A flat steel hand lever disengages the main clutch of our jig borer. It needs a short stem between its end and the ball knob. Quantity: 40 a year.

The lever's end face is 196 mm from its pivot, 18 mm wide and 14.4 mm thick. It has an M8 hole, tapped 13 mm deep, pointing straight away from the pivot. The knob is a 32 mm ball with an M8 thread 14 mm deep; the ball's centre lies 14 mm beyond its flat. The operator's fingers must close round the ball without touching the lever.

With the clutch fully out, its spring pulls with 620 N on a 30 mm crank, so the lever resists with 18.6 N m. The stem is worked many times a day.

The stem holds the ball 18 mm off the lever's end, which gives the fingers room behind it. The ball's centre is then 228 mm from the pivot, and the pull is 18.6 N m / 0.228 m = 82 N.

The body is 10 mm in diameter. It sits wholly on the lever's 14.4 mm end, and its shoulder takes the bending once the thread is tight. Both ends carry M8 threads behind turned reliefs, so lever and knob seat against the shoulders and not on a thread run-out.

The weakest place is the 6 mm relief next to the lever. Even if the shoulder gave no support, 82 N at 34 mm would cause about 130 N/mm² there. C45 carries that untreated. The body keeps the surface of the bright bar, and only the ends are turned.

The model, in FreeCAD:

```python
"""Clutch lever stem."""

import FreeCAD as App
import Part
from FreeCAD import Vector


def turned(points):
    """A half section (r, z) revolved about z."""
    corners = [Vector(r, 0, z) for r, z in points]
    face = Part.Face(Part.makePolygon(corners + corners[:1]))
    return face.revolve(Vector(0, 0, 0), Vector(0, 0, 1), 360)


def stepped(start, steps, lead=0.8):
    """A shaft along z through steps (diameter, end), chamfered at both ends."""
    points, z = [], start
    for diameter, end in steps:
        points += [(diameter / 2, z), (diameter / 2, end)]
        z = end
    r0, r1 = points[0][0], points[-1][0]
    first = [(r0 - lead, start), (r0, start + lead)]
    last = [(r1, z - lead), (r1 - lead, z)]
    return turned([(0, start), *first, *points[1:-1], *last, (0, z)])


def knob_end(z):
    """The last steps of a lever whose ball knob seats at z."""
    return [(6.2, z + 2.5), (8, z + 12)]


length = 18
diameter = 10
thread = 8
root = 10

lever = stepped(-root, [(thread, -2.5), (thread - 2, 0), (diameter, length), *knob_end(length)])

result = lever
Part.show(result)
```
